We need the front half of a white 53 mm desk robot ball, 30,000 a year, from a tool without slides. Origin at the ball's centre, y back, z up. The underside is cut flat at z −20.5.

- Rear half, meeting at y 0: rebate of radius 25.6, 1.6 deep, above z −14.2. Its 1.7 x 6 screws stand at x ±21.3, z −3.5, through 1.5 mm floors starting at y 1.6.
- Display, on an axis rising 30 degrees forward; distances from the centre: ring front 15 (40.4 across, 1 thick, edge bevelled 32 degrees), lens flange 38.2 x 1, tape 0.1, panel front 12.0 (35.6 across). Picture 32.4.
- Carrier: 1.4 mm plates, front faces at y −3.5, same screws at x ±20.1, z 9.
- Base: radius 16.3; tongue to 17.3, z −18.7 to −17.4; front notch 2.2 wide.

Loads: 100 N on the crown, 30 N on the lens.

The screws, the carrier and the rear half all come in along y, so the tool should pull that way too. The shell is ABS, injection moulded in a tool of two plain halves, with a 2 mm wall.

The face leans 30 degrees from that draw. Recess and window therefore flare by 32 degrees, which leaves 2 degrees of draft at the worst point. The two flares of the window meet halfway through a 0.9 mm ledge, at 33.4 mm across, where the tool halves shut off. The ledge takes the lens in front and the panel behind, so the lens's 30 N goes into the shell.

A lip 0.9 mm thick and 1.5 mm high enters the rear rebate with 0.1 mm to spare. Four bosses, 3.8 mm at their faces, are tied to the wall by webs. Their 1.3 mm pilots leave 0.6 mm beyond the screw tips. The base's tongue runs in a groove under a 1 mm lip, and a 2 mm key stops it turning. A 2.5 mm radius softens the rim of the face.

The part in build123d (millimetres):

```python
"""Front shell."""

import functools
import math
from build123d import *

BALL_R = 26.5
UNDER = 20.5  # rim of the flattened underside, below the centre
UNDER_EDGE = 0.5
LEAN = 30  # the face looks up by this angle
FACE = 15  # flat face, ahead of the centre
FACE_EDGE = 2.5
WALL = 2
INNER_R = BALL_R - WALL
RIB_DRAFT = 0.6
PLAY = 0.1  # a side, between moulded pieces
LEAD_IN = 0.3
LIP_H, LIP_T = 1.5, 0.9  # locating lip
LIP_R = INNER_R + PLAY + LIP_T
LIP_END = -14  # the lip stops above the base
SCREW_L = 6
PILOT_D = 1.3
BOSS_D = 3.8
TIP_ROOM = 0.6
SHELL_SCREWS = [(-21.3, -3.5), (21.3, -3.5)]  # x, z
BOSS_MEET, WELL_FLOOR = LIP_H + PLAY, 1.5
RIB_T = 1.2
RING_D = 40.4
RING_T = 1
LENS_FLANGE_T = 1
TAPE_T = 0.1
FLARE = LEAN + 2  # the recess and the window open out by more than the lean, so the shell draws without a slide
RECESS_R, WINDOW_R, LEDGE_T = RING_D / 2 + 2 * PLAY, 16.7, 0.9
LEDGE_FRONT = FACE - RING_T - LENS_FLANGE_T - TAPE_T  # levels along the face's axis, from the ball's centre
LEDGE_BACK = LEDGE_FRONT - LEDGE_T
CARRIER_SCREWS = [(-20.1, 9), (20.1, 9)]  # x, z
WING_Y = -3.5
WING_T = 1.4
BASE_R = 16.3
TONGUE_Z, TONGUE_H, TONGUE_L, TONGUE_SLOPE, GROOVE_LIP, KEY_W = -18.7, 1.3, 1, 0.2, 1, 2
RIM_TOP = TONGUE_Z + TONGUE_H
GAZE = Vector(0, -math.cos(math.radians(LEAN)), math.sin(math.radians(LEAN)))
FACE_PLANE = Plane((0, 0, 0), x_dir=(1, 0, 0), z_dir=GAZE)
BACK_PLANE = Plane((0, 0, 0), x_dir=(-1, 0, 0), z_dir=(0, 1, 0))  # the seam, seen from behind


def sphere(radius):
    with BuildPart() as solid:
        Sphere(radius, rotation=(90, 0, 0))
    return solid.part


def turned(*profile):
    """A solid of revolution about z, from (radius, z) corners."""
    with BuildPart() as solid:
        with BuildSketch(Plane.XZ):
            Polygon(*profile, align=None)
        revolve(axis=Axis.Z)
    return solid.part


def pilot(depth):
    """Blind hole for a thread-forming screw, from z = 0 down, with a lead-in."""
    return turned((0, 0), (0, -depth), (PILOT_D / 2 - 0.05, -depth), (PILOT_D / 2, -0.2), (PILOT_D / 2 + 0.2, 0))


@functools.cache
def ball():
    """The outer skin that both shells are cut from."""
    with BuildPart() as skin:
        add(sphere(BALL_R))
        split(bisect_by=FACE_PLANE.offset(FACE), keep=Keep.BOTTOM)
        fillet(skin.faces().filter_by(GeomType.PLANE).edges(), FACE_EDGE)
        split(bisect_by=Plane.XY.offset(-UNDER))
        fillet(skin.faces().filter_by(Plane.XY).edges(), UNDER_EDGE)
    return skin.part


@functools.cache
def room():
    """The hollow of the ball, with the base's opening and groove."""
    bore, low, high = BASE_R + PLAY, TONGUE_Z - 2 * PLAY, RIM_TOP
    shelf = high + GROOVE_LIP
    with BuildPart() as hollow:
        add(sphere(INNER_R))
        add(turned((0, -BALL_R), (BALL_R, -BALL_R), (BALL_R, shelf + 2), (bore, shelf), (0, shelf)), mode=Mode.SUBTRACT)
        add(turned((0, -BALL_R), (bore, -BALL_R), (bore, low), (bore + TONGUE_L, low + TONGUE_SLOPE), (bore + TONGUE_L, high - TONGUE_SLOPE),
                   (bore, high), (bore, shelf), (0, shelf)))
    return hollow.part


def recess_radius(level):
    return RECESS_R - (FACE - level) * math.tan(math.radians(FLARE))


def face_opening():
    """Recess for ring and lens, and the window through the ledge."""
    mouth = WINDOW_R + LEDGE_T / 2 * math.tan(math.radians(FLARE))
    return turned((0, LEDGE_BACK), (mouth, LEDGE_BACK), (WINDOW_R, LEDGE_BACK + LEDGE_T / 2), (mouth, LEDGE_FRONT), (recess_radius(LEDGE_FRONT), LEDGE_FRONT),
                  (recess_radius(FACE + 1), FACE + 1), (0, FACE + 1))


def front_fittings():
    with BuildPart() as fittings:
        for seat, places in ((BOSS_MEET, SHELL_SCREWS), (WING_Y, CARRIER_SCREWS)):  # screw bosses, tied to the wall
            for x, z in places:
                with BuildSketch(BACK_PLANE.offset(seat)) as boss:
                    with Locations((x, z)):
                        Circle(BOSS_D / 2)
                extrude(boss.sketch, amount=-BALL_R, taper=-RIB_DRAFT)
                with BuildSketch(BACK_PLANE.offset(min(seat, 0))) as web:
                    with Locations((x + math.copysign(3, x), z)):
                        Rectangle(6, RIB_T)
                extrude(web.sketch, amount=-BALL_R / 2, taper=-RIB_DRAFT)
        split(bisect_by=FACE_PLANE.offset(LEDGE_BACK + LEAD_IN), keep=Keep.BOTTOM)
        with Locations((0, -BASE_R - 2 * PLAY - TONGUE_L, TONGUE_Z + TONGUE_H / 2)):  # key for the base
            Box(KEY_W, 2 * TONGUE_L, TONGUE_H + 0.8)
        add(sphere(BALL_R - 0.6), mode=Mode.INTERSECT)
    return fittings.part


with BuildPart() as hollow:
    add(room())
    split(bisect_by=FACE_PLANE.offset(LEDGE_BACK), keep=Keep.BOTTOM)
with BuildPart() as lip:
    with Locations(BACK_PLANE):
        add(turned((LIP_R - LIP_T, 0), (LIP_R, 0), (LIP_R, LIP_H - LEAD_IN), (LIP_R - 0.2, LIP_H), (LIP_R - LIP_T, LIP_H)))
    split(bisect_by=Plane.XY.offset(LIP_END))
with BuildPart() as shell:
    add(ball())
    add(hollow.part, mode=Mode.SUBTRACT)
    split(bisect_by=BACK_PLANE, keep=Keep.BOTTOM)
    add(lip.part)
    add(front_fittings())
    with Locations(FACE_PLANE):
        add(face_opening(), mode=Mode.SUBTRACT)
    with Locations(BACK_PLANE.offset(BOSS_MEET)), Locations(*SHELL_SCREWS):
        add(pilot(SCREW_L - WELL_FLOOR + TIP_ROOM), mode=Mode.SUBTRACT)
    with Locations(BACK_PLANE.offset(WING_Y)), Locations(*CARRIER_SCREWS):
        add(pilot(SCREW_L - WING_T + TIP_ROOM), mode=Mode.SUBTRACT)

result = shell.part
```
